This is the body of a robotic mower's drive wheel; z runs outward from its inner face. A 40 mm hub flange meets it at z = 40, with an 18 mm spigot 3 mm high and three M4 threads on a 29 mm circle. A soft tread, from z = 0 to 52, is moulded on at radius 84. A trim ring lies on the outer face at z = 51; its three 7.2 mm bosses, at radius 73 and 0, 120 and 240°, rest at z = 44. Screws of 3.5 mm reach them from inside through a cover, whose bosses end at z = 41.5 and whose 48 mm collar reaches z = 24. A 79 mm cap stands at z = 43.5, with three 8 mm hooks at radius 38 to 39.5 and 60, 180 and 300° that catch at z = 40. One wheel may carry 104 N and 7 N m, in wet grass. The yearly need is 120,000.

Torque enters at three screws only 14.5 mm from the axis: 7,000 / (3 × 14.5) = 161 N each. On a 4 mm screw in a 3.5 mm floor that is 12 MPa even without friction, which suits glass-filled nylon, PA6-GF30. It is injection moulded, and it also stands the heat of the tread that is moulded over it.

The section is one wall of about 3.5 mm: a floor at the hub, a dish out to the face at z = 51, and the rim back to z = 0. Twelve ribs, 2 mm thick, tie floor, face and rim together, so no wall has to be thick. The inner side stays open for the mould's core.

A ring of 54 mm bore runs from the floor to z = 16. It overlaps the cover's collar by 8 mm and makes a labyrinth against grass. The centre hole is 18.2 mm. Three 7.6 mm sockets take the trim ring's bosses, and three slots of 3.8 × 9 mm the cap's hooks.

The model, in FreeCAD:

```python
"""Wheel."""

import math

import FreeCAD as App
import Part
from FreeCAD import Vector

WALL = 2.5
HEAVY = 3.5  # wall of floor, dish, face and rim
DRAFT = 1.0
BIG, SMALL = 3.5, 2.9  # thread-forming screws, ISO 7049 ST3.5 and ST2.9
CLEAR = {BIG: 4.2, SMALL: 3.6}
BOSS = {BIG: 7.2, SMALL: 6.0}
RIM_R = 84
WHEEL_W = 51
RING_R = 76
DISH_R = 53
CAP_R = 39.5
DISH_Z = 40
HUB_PILOT = 18
HUB_PCD = 29


def tan(degrees):
    return math.tan(math.radians(degrees))


def polar(radius, degrees):
    return Vector(radius * math.cos(math.radians(degrees)), radius * math.sin(math.radians(degrees)), 0)


def circle_of(radius, count, first=0):
    return [polar(radius, first + 360 * k / count) for k in range(count)]


def turned(profile):
    """A section (r, z, corner radius) revolved about the Z axis."""
    points = [Vector(c[0], 0, c[1]) for c in profile]
    stops = []
    for k, p in enumerate(points):
        if len(profile[k]) > 2:
            r = profile[k][2]
            a = (points[k - 1] - p).normalize()
            b = (points[(k + 1) % len(points)] - p).normalize()
            half = a.getAngle(b) / 2
            leg = r / math.tan(half)
            stops.append((p + a * leg, p + (a + b).normalize() * (r / math.sin(half) - r), p + b * leg))
        else:
            stops.append((p,))
    edges = []
    for here, there in zip(stops, stops[1:] + stops[:1]):
        if len(here) > 1:
            edges.append(Part.Arc(*here).toShape())
        edges.append(Part.LineSegment(here[-1], there[0]).toShape())
    return Part.Face(Part.Wire(edges)).revolve(Vector(0, 0, 0), Vector(0, 0, 1), 360)


def post(d, z0, z1, xy, draft=0):
    """A round pin or hole of diameter d at z1, widening toward z0 by draft."""
    height = abs(z1 - z0)
    base = Vector(xy.x, xy.y, z0)
    way = Vector(0, 0, 1 if z1 > z0 else -1)
    if not draft:
        return Part.makeCylinder(d / 2, height, base, way)
    return Part.makeCone(d / 2 + height * tan(draft), d / 2, height, base, way)


def rib(a, b, root, tip, thick):
    """A drafted rib from a to b, as thick as given at half its height."""
    way = (b - a).normalize()
    side = Vector(-way.y, way.x, 0)
    lean = abs(tip - root) * tan(0.6) / 2
    wires = []
    for z, grow in ((root, lean), (tip, -lean)):
        start = a - way * grow + Vector(0, 0, z)
        end = b + way * grow + Vector(0, 0, z)
        s = side * (thick / 2 + grow)
        wires.append(Part.makePolygon([start - s, end - s, end + s, start + s, start - s]))
    return Part.makeLoft(wires, True, True)


CAP_HOOKS = (60, 180, 300)
RING_SEAT = WHEEL_W - 7

w, floor = WHEEL_W, DISH_Z
wheel = turned([(HUB_PILOT / 2 + 0.1, floor), (CAP_R + 3.2, floor), (DISH_R + 1, w - HEAVY),
                (RIM_R - HEAVY - 0.5, w - HEAVY, 1.5), (RIM_R - HEAVY, 0), (RIM_R, 0), (RIM_R - 0.5, w),
                (DISH_R, w, 2), (CAP_R + 2.2, floor + HEAVY, 2), (HUB_PILOT / 2 + 0.1, floor + HEAVY)])

# Grass labyrinth and spokes
inside = turned([(0, 10), (RIM_R - 2, 10), (RIM_R - 2, w - 1.5), (DISH_R + 0.5, w - 1.5),
                 (CAP_R + 2.7, floor + 1.5), (0, floor + 1.5)])
added = [turned([(27, floor + 1), (29.6, floor + 1), (29.3, 16), (27.3, 16)])]
for a in range(15, 360, 30):
    added += rib(polar(28, a), polar(RIM_R, a), w, 22, 2).common(inside).Solids

holes = [post(4.5, floor - 1, floor + 4, xy) for xy in circle_of(HUB_PCD / 2, 3)]
for xy in circle_of(RING_R - 3, 3):
    added.append(post(11.8, w - 1, RING_SEAT - WALL, xy, DRAFT))
    holes.append(post(BOSS[BIG] + 0.4, w + 1, RING_SEAT, xy, DRAFT))
    holes.append(post(CLEAR[BIG], w - 12, w, xy))
for a in CAP_HOOKS:
    slot = Part.makeBox(3.8, 9, 5, Vector(CAP_R - 1.75 - 3.8 / 2, -9 / 2, floor - 1))
    holes.append(slot.rotated(Vector(0, 0, 0), Vector(0, 0, 1), a))

wheel = wheel.multiFuse(added).removeSplitter()
result = wheel.cut(holes).removeSplitter()
Part.show(result)
```
